On each of a telescope mount's two axes a ring nut draws a ball bearing's inner ring against its shoulder and keeps the preload, so 400 are needed a year. The hollow aluminium shaft ends in 8 mm of M60 × 1 thread directly behind the bearing, whose inner ring is 67 mm across at its face, while the outer ring begins at 67.1 mm and stands still. A tube surrounds the nut, with a bore of 80 mm on one axis and 94 mm on the other, and the nut is tightened only from the tube's open end, up to 211 mm away; in service the axis pulls on it with about 220 N and the temperature ranges from -20 to 40 °C.

Only 0.05 mm separates the turning ring from the standing one, so the nut must not touch with its full face. A nose 66 mm across and 1 mm high bears on the inner ring alone, and the 74 mm body stays 1 mm clear of the outer ring.

Brass C360 suits a fine thread on aluminium: it does not gall as aluminium on aluminium would, and it turns cleanly from tube. The thread runs the full 8 mm, so 220 N spreads over about seven full turns. Nothing in the nut's shape keeps it from working loose as the axis turns to and fro and warms and cools, so it goes on with medium thread lock, kept out of the bearing.

There is no room for a spanner on the outside, with 3 mm between the nut and the narrower tube. Four blind holes, 3.1 mm wide and 4 mm deep in the rear face, take a long pin spanner pushed down the tube.

The part in CadQuery (millimetres):

```python
"""Preload ring."""

import cadquery as cq

LEAD_IN = 0.5
GUIDE_BORE = 60
RING_D = 68
RING_T = 8

ring = (
    cq.Workplane("XY")
    .circle(RING_D / 2 + 3)
    .extrude(RING_T - 1)
    .faces("<Z")
    .edges()
    .chamfer(LEAD_IN)
    .faces(">Z")
    .workplane()
    .circle(RING_D / 2 - 1)
    .extrude(1)
    .faces(">Z")
    .workplane()
    .hole(GUIDE_BORE)
)

# for a pin spanner
pin_holes = (
    cq.Workplane("XY")
    .polarArray(RING_D / 2 - 0.3, 0, 360, 4)
    .circle(3.1 / 2)
    .extrude(4)
)

result = ring.cut(pin_holes)
```
